Inside a robot's wrist, an idler gear passes the drive between two others, and this pin carries it. Take the joint face of the housing as zero and count outward.

- Housing: a 30 mm bore, 19 mm deep.
- Cover: a flat boss at 53.2 mm with a 30 mm bore, 5.3 mm deep. It goes on last.
- Idler: its hub is 16 mm wide and should run between 37 and 53 mm with a little end play.
- In the hub is a needle bearing, 40 × 47 × 16 mm, without an inner ring.
- Both meshes push the idler the same way, with 2.7 kN together at peak, at up to 820 rpm.
- A reducer's flange comes to 40 mm from the pin's axis.
- Splashed with oil. Yearly need: 1,500.

The needles have no inner ring, so the pin itself is their track and must be hard and smooth. It is turned from 16MnCr5, case-hardened 0.8 mm deep and ground.

The track is 39.96 mm across. Below it a 54 mm collar carries the idler at the right height. It ends at 36.8 mm, and the cover's boss lies at 53.2, so the 16 mm hub has 0.4 mm of end play. The collar also gives the pin a broad foot on the housing, and stays 13 mm clear of the reducer.

An 18 mm shank, 0.03 mm tight, is pressed into the housing. The other end is a 5.2 mm spigot with 0.06 mm of play, so the cover slips over it. With the bores in line the cover carries no load: at 2.7 kN even a plain 30 mm bar would bend by only 0.012 mm at the spigot, and there is 0.03 mm of play on each side. The shank therefore holds the pin alone, and 2.7 kN about 42 mm out stresses its 30 mm section to only some 43 MPa.

The track ends at 53.0 mm, 0.2 mm short of the cover's boss. If it ran on to 53.2 mm, exactly where the boss lies, a pin that is slightly too long would hold the cover off its joint and let oil out. The spigot's tip lies at 58.2 mm, 0.3 mm short of the floor of the cover's bore.

CAD program (build123d, mm):

```python
"""Idler pin."""

import math
from dataclasses import dataclass
from build123d import *

CUT = Mode.SUBTRACT
O = (0, 0)
DRAFT = 1  # degrees, on the walls that a pattern forms; those that cores form have none
LEAD = 0.8  # lead-in chamfer of seats and spigots


def spot(axis, at, h):
    return Vector(*{"X": (h, *at), "Y": (at[0], h, at[1]), "Z": (*at, h)}[axis])


def level(axis, h):
    return {"X": Plane.YZ.offset(h), "Y": Plane.XZ.offset(-h), "Z": Plane.XY.offset(h)}[axis]


def polar(r, angle, at=O):
    return (at[0] + r * math.cos(math.radians(angle)), at[1] + r * math.sin(math.radians(angle)))


def chain(arcs):
    """A face bounded by arcs (start, middle, end) or corners (point,), with straight lines between them."""
    edges = []
    for arc, after in zip(arcs, arcs[1:] + arcs[:1]):
        if len(arc) == 3:
            edges.append(Edge.make_three_point_arc(*arc))
        if (after[0] - arc[-1]).length > 1e-6:
            edges.append(Edge.make_line(arc[-1], after[0]))
    return Face(Wire(edges))


def outline(corners):
    """A polygon of corners (u, v) or (u, v, fillet radius)."""
    points, arcs = [Vector(*c[:2]) for c in corners], []
    for k, (corner, p) in enumerate(zip(corners, points)):
        if len(corner) < 3 or not corner[2]:
            arcs.append((p,))
            continue
        a, b = (points[k - 1] - p).normalized(), (points[(k + 1) % len(points)] - p).normalized()
        half, r = math.acos(a.dot(b)) / 2, corner[2]
        arcs.append((p + a * (r / math.tan(half)), p + (a + b).normalized() * (r / math.sin(half) - r), p + b * (r / math.tan(half))))
    return chain(arcs)


def chamfered(corners):
    """The plain points of a profile whose corners are (r, z) or (r, z, chamfer)."""
    points = []
    for k, (r, z, *size) in enumerate(corners):
        sides = (corners[k - 1], corners[(k + 1) % len(corners)]) if size else ()
        points += [(r + (n[0] - r) * f, z + (n[1] - z) * f) for n in sides for f in [size[0] / math.dist((r, z), n[:2])]] or [(r, z)]
    return points


def tapered(axis, sketch, start, end):
    """An extrusion that narrows by the draft."""
    solid, plane = Solid.extrude_taper(sketch if sketch.normal_at().Z > 0 else -sketch, (0, 0, abs(end - start)), DRAFT), level(axis, start)
    return plane * (solid if solid.center().Z * plane.z_dir.dot(spot(axis, O, end - start)) > 0 else solid.mirror(Plane.XY))


def slab(axis, sketch, start, end, edge=0, mode=Mode.ADD, draft=False):
    """An extrusion; edge rounds the rim of its end face."""
    solid = tapered(axis, sketch, start, end) if draft else Solid.extrude(level(axis, start) * sketch, spot(axis, O, end - start))
    if edge:
        solid = solid.fillet(edge, solid.faces().sort_by(Axis((0, 0, 0), spot(axis, O, end - start)))[-1].edges())
    add(solid, mode=mode)


def machine(cuts):
    if cuts:
        add([solid for cut in cuts for solid in cut.solids()], mode=CUT)


@dataclass(frozen=True)
class Reducer:
    flange_d: int
    flange: int
    spigot_d: int
    spigot: int
    body_d: int
    body: int
    carrier_d: int
    carrier: int  # from the case's mounting face to the output face
    ratio: int
    kg: int
    bore: int = 0
    through: bool = False  # it goes in output first: its body is the pilot, and long screws pass through its carrier


TIGHT = 0.03  # interference of rings and pins that lie against a shoulder
PLAY = 0.06  # clearance of spigots, off the shaft
GEARBOX_5 = Reducer(221, 16, 172, 20, 186, 47, 160, 54, 41, 14, through=True)
GEAR_FACE = -126
GEARBOX_5_SEAT = GEAR_FACE - GEARBOX_5.flange
TRAIN_5, HUB_5 = GEARBOX_5_SEAT - GEARBOX_5.spigot - 1, 16  # inner face and hub width of idler and wheel
IDLER_PIN_D, IDLER_ROOM, IDLER_BEARING = 30, GEAR_FACE - TRAIN_5 + HUB_5 + 0.2, (40, 47, 16)


def teeth(gear):
    """The ring of involute teeth, the first on +x."""
    angle = math.radians(gear.angle)
    base, root = gear.r * math.cos(angle), gear.tip - 2.25 * gear.module
    thick = gear.module * (math.pi / 2 + 2 * gear.shift * math.tan(angle)) - gear.backlash

    def half(r):
        roll = math.acos(min(base / r, 1))
        return math.degrees(thick / (2 * gear.r) + math.tan(angle) - angle - math.tan(roll) + roll)

    low, arcs = max(base, root), []
    spans = [(0, 0.12, 0.3), (0.3, 0.65, 1)] if gear.teeth < 30 else [(0, 0.5, 1)]  # the arcs of a flank, as shares of its height
    for k in range(gear.teeth):
        for side in (-1, 1):
            flank = [tuple(Vector(*polar(r, 360 * k / gear.teeth + side * half(r))) for f in span[::-side] for r in [low + f * (gear.tip - low)]) for span in spans[::-side]]
            foot = [(Vector(*polar(root, 360 * k / gear.teeth + side * half(low))),)] * (root < base)
            arcs += foot + flank if side < 0 else flank + foot
    return Face(chain(arcs).outer_wire(), [Wire.make_circle(gear.rim)])


IDLER_RACE, IDLER_COLLAR = IDLER_BEARING[0] - 0.04, IDLER_ROOM - HUB_5 - 0.4
IDLER_RACE_END = IDLER_ROOM - 0.2  # short of the cover's boss, so that the pin can't hold the cover off its joint
IDLER_PIN = chamfered([(0, -18), ((IDLER_PIN_D + TIGHT) / 2, -18, LEAD), ((IDLER_PIN_D + TIGHT) / 2, 0), (27, 0), (27, IDLER_COLLAR), (IDLER_RACE / 2, IDLER_COLLAR), (IDLER_RACE / 2, IDLER_RACE_END, 0.5),
                       ((IDLER_PIN_D - PLAY) / 2, IDLER_RACE_END), ((IDLER_PIN_D - PLAY) / 2, IDLER_ROOM + 5, LEAD), (0, IDLER_ROOM + 5)])
profile = IDLER_PIN
cuts = ()
gear = None

if gear:
    profile = list(dict.fromkeys((min(r, gear.rim), *rest) for r, *rest in profile))
with BuildPart() as piece:
    with BuildSketch(Plane.XZ):
        add(outline(profile))
    revolve(axis=Axis.Z)
    machine(cuts)
    if gear:
        slab("Z", teeth(gear), gear.start, gear.end)

result = piece.part
```
